A motor shaft drives the cam of a strain wave reducer through a sliding coupling. This part sits on the shaft. Datum z = 0 is the face on which the coupling disc rests; plus is toward the motor.

1. Shaft: 8 mm, 3 mm key to DIN 6885. The hub must be locked to it along the axis, with access from beyond z = 9.5, where the fixed gear ends.
2. Disc: 2.5 mm thick, 16.4 mm bore. Two lugs, 3.985 mm wide, reach from the bore to 21 mm diameter and 2 mm below z = 0.
3. Next come a cam, 6.8 mm thick with a 16.4 mm bore, and a 0.8 mm washer. Disc and cam must float 0.2 mm radially.
4. A standard 1 mm circlip for a 16 mm shaft retains them.
5. Screw heads lie below z = -5.8.
6. Torque 0.83 N m at worst, up to 7,500 rpm. Turning play at the lugs: 12 arc minutes at most.
7. Yearly need: 4,000.

Float of 0.2 mm in 16.4 mm bores sets the barrel at 16 mm. A 21 mm collar, 2.5 mm thick, supports the disc and carries the slot for its lugs.

The slot is 4.004 mm wide, which leaves 0.019 mm of play, or 6 arc minutes. With each flank ground to 0.004 mm the worst case is 11.5. At the other end of those bands the lugs still have 0.003 mm of play; in a slot of 4.00 mm they would be 0.001 mm too wide there and jam. The slot is cut 3.2 mm deep, so its rounded root lies beyond the collar and the lugs touch only flat flanks.

C45 is enough for 0.83 N m, broaches easily for the keyway and can be induction hardened at the slot, where the lugs slide.

The circlip groove starts at z = 10.2 and leaves the stack 0.1 mm free. Two M3 set screw holes, 120° apart, sit at z = 13.5, where a key can reach them past the gear. The steel outside the keyway's corners is 2.4 mm thick, and 2.0 mm at the circlip groove.

The part in build123d (millimetres):

```python
"""Input hub. Here z = 0 is the collar's free end, so the disc rests at z = 2.5: take off 2.5 for the brief's z."""

from math import cos, hypot, radians, sin
from build123d import *

EDGE = 0.3  # usual edge break and lead-in
SMALL_EDGE = 0.2
ROOT_R = 0.5  # corners at the slot's root
WAVE_W = 6.1
CAM_SHOULDER_T = 0.7
CAM_H = CAM_SHOULDER_T + WAVE_W
DISC_T = 2.5
SLOT_W = 4.004  # 0.019 wider than the lugs, as the four flanks' bands can take 0.016
HUB_D, HUB_L, HUB_EDGE = 16, 18.5, 0.4
HUB_BORE, HUB_BORE_EDGE = 8, 0.5  # 8 H7 for the motor shaft
KEY_W, KEY_TO = 3, 5.4  # DIN 6885 keyway for a 3 x 3 key
SET_THREAD, SET_FROM_END, SET_ANGLES = 3, 2.5, (30, 270)  # for the ISO 4026 set screws on the motor shaft
COLLAR_D, COLLAR_T, HUB_SLOT_DEPTH = 21, 2.5, 3.2  # the slot's round root lies beyond the collar, clear of the lugs
WASHER_T = 0.8
CLIP_GROOVE_D, CLIP_GROOVE_W = 15.2, 1.1  # DIN 471 for a 16 mm shaft
END_PLAY = 0.1  # with the groove's own, it keeps disc and cam free to float
CLIP_GROOVE_Z = COLLAR_T + DISC_T + CAM_H + WASHER_T + END_PLAY


def polar(r, angle):
    return r * cos(radians(angle)), r * sin(radians(angle))


def chamfered(corners):
    """(diameter, z) points of a turned outline; a third number chamfers that corner."""
    points = []
    for k, (d, z, *size) in enumerate(corners):
        if not size:
            points.append((d, z))
            continue
        for d2, z2, *_ in (corners[k - 1], corners[(k + 1) % len(corners)]):
            share = size[0] / hypot((d2 - d) / 2, z2 - z)
            points.append((d + (d2 - d) * share, z + (z2 - z) * share))
    return points


def half_section(*corners, rounds=()):
    """Half the section of a turned piece, on XZ; rounds are (diameter, z, radius) of filleted corners."""
    with BuildSketch(Plane.XZ) as section:
        with BuildLine():
            Polyline([(d / 2, z) for d, z in chamfered(corners)], close=True)
        make_face()
        for d, z, radius in rounds:
            fillet(section.vertices().sort_by_distance((d / 2, z, 0))[0], radius)
    return section.sketch


groove_top = CLIP_GROOVE_Z + CLIP_GROOVE_W
with BuildPart() as hub:
    revolve(half_section(
        (HUB_BORE, 0, EDGE), (COLLAR_D, 0, EDGE), (COLLAR_D, COLLAR_T, SMALL_EDGE), (HUB_D, COLLAR_T),
        (HUB_D, CLIP_GROOVE_Z), (CLIP_GROOVE_D, CLIP_GROOVE_Z), (CLIP_GROOVE_D, groove_top), (HUB_D, groove_top),
        (HUB_D, HUB_L, HUB_EDGE), (HUB_BORE, HUB_L, HUB_BORE_EDGE)), Axis.Z)
    # Keyway
    Box(KEY_W, KEY_TO, HUB_L, align=(Align.CENTER, Align.MIN, Align.MIN), mode=Mode.SUBTRACT)
    # Slot for the disc's lower lugs
    with BuildSketch(Plane.XZ):
        RectangleRounded(SLOT_W, 2 * HUB_SLOT_DEPTH, ROOT_R)
    extrude(amount=COLLAR_D, both=True, mode=Mode.SUBTRACT)
    # Set screw holes
    for angle in SET_ANGLES:
        with BuildSketch(Plane((0, 0, HUB_L - SET_FROM_END), z_dir=(*polar(1, angle), 0))):
            Circle(SET_THREAD / 2)
        extrude(amount=HUB_D, mode=Mode.SUBTRACT)

result = hub.part
```
